- Keeps three cup-releasing cams in step round a stack of paper cups. A motor drives one cam; this part turns the other two.
- Each cam has a 15-tooth pinion, module 1, 20° pressure angle, teeth 0.1 mm thin, 17 mm across the tips. Pinion centres lie 42 mm from the stack's axis, at 120°.
- Three fixed posts, 10 mm across, stand between the pinions on the same radius.
- It runs in a plastic race 108.5 mm across, with 4.6 mm between floor and roof.
- Motor: 0.1 N m at 60 rpm, 0.3 N m at its peak, one turn per cup.
- Dry, near food, no grease.
- 180 a year.

A ring outside the pinions leaves the middle free for cups. Its pitch radius is 42 + 7.5 = 49.5 mm, so it has 99 internal teeth. The load is small: 0.1 N m / 7.5 mm = 13 N at the teeth, and 40 N if a driven cam jams and the motor gives its peak of 0.3 N m. On the tip of a single tooth, 1.95 mm high and 2.5 mm thick at its root, 40 N makes 6 × 40 N × 1.95 mm / (4.2 mm × (2.5 mm)²) = 18 MPa, against some 45 MPa that printed PA12 bears. PA12 carries that and runs dry, and powder printing makes the teeth without a cutter or mould.

The teeth need care. Full 1 mm tips would reach in to a radius of 48.5 mm, but inside 48.7 mm they foul the roots of a 15-tooth pinion. So they are cut back to 0.7 mm, which puts them at 48.8 mm and clear of the posts, which reach 47 mm. Tooth spaces are 0.1 mm wide of nominal; with the thin pinion teeth that makes 0.2 mm of backlash for printed flanks.

The outside is 108 mm, 0.25 mm clear of the race all round, with 3.2 mm of rim behind the teeth. At 4.2 mm thick it has 0.4 mm of play in height.

The model, in CadQuery:

```python
"""Separator ring. Keeps the three cams in step."""

import math
import cadquery as cq

CAM_MODULE = 1
RING_TEETH = 99
CAM_BACKLASH = 0.2
SEPARATOR_FLOOR = 2
SEPARATOR_RIM = 6.6
RING_GEAR = 108


def toothed(plane, teeth, over, under, wider):
    """An involute wheel of 20 degrees with a tooth on +x, which reaches so many modules over and under the pitch circle, and is so much wider on it."""
    pitch, pressure = CAM_MODULE * teeth / 2, math.radians(20)
    base, tip, root = pitch * math.cos(pressure), pitch + over * CAM_MODULE, pitch - under * CAM_MODULE
    middle = (root + tip) / 2

    def involute(angle):
        return math.tan(angle) - angle

    def half(r):
        return (math.pi * CAM_MODULE / 2 + wider) / (2 * pitch) + involute(pressure) - involute(math.acos(base / r))

    def on(r, k, side):
        angle = math.tau * k / teeth + side * half(r)
        return (r * math.cos(angle), r * math.sin(angle))

    wheel = plane.moveTo(*on(root, 0, -1))
    for k in range(teeth):
        wheel = (
            wheel.threePointArc(on(middle, k, -1), on(tip, k, -1))
            .lineTo(*on(tip, k, 1))
            .threePointArc(on(middle, k, 1), on(root, k, 1))
        )
        if k < teeth - 1:
            wheel = wheel.lineTo(*on(root, k + 1, -1))
    return wheel.close()


bottom, top = SEPARATOR_FLOOR + 0.1, SEPARATOR_RIM - 0.3
plane = cq.Workplane("XY", origin=(0, 0, bottom))

wheel = toothed(plane, RING_TEETH, 1.25, 0.7, CAM_BACKLASH / 2).extrude(top - bottom)
ring = (
    cq.Workplane("XY", origin=(0, 0, bottom))
    .circle(RING_GEAR / 2)
    .extrude(top - bottom)
    .cut(wheel)
)

result = ring
```
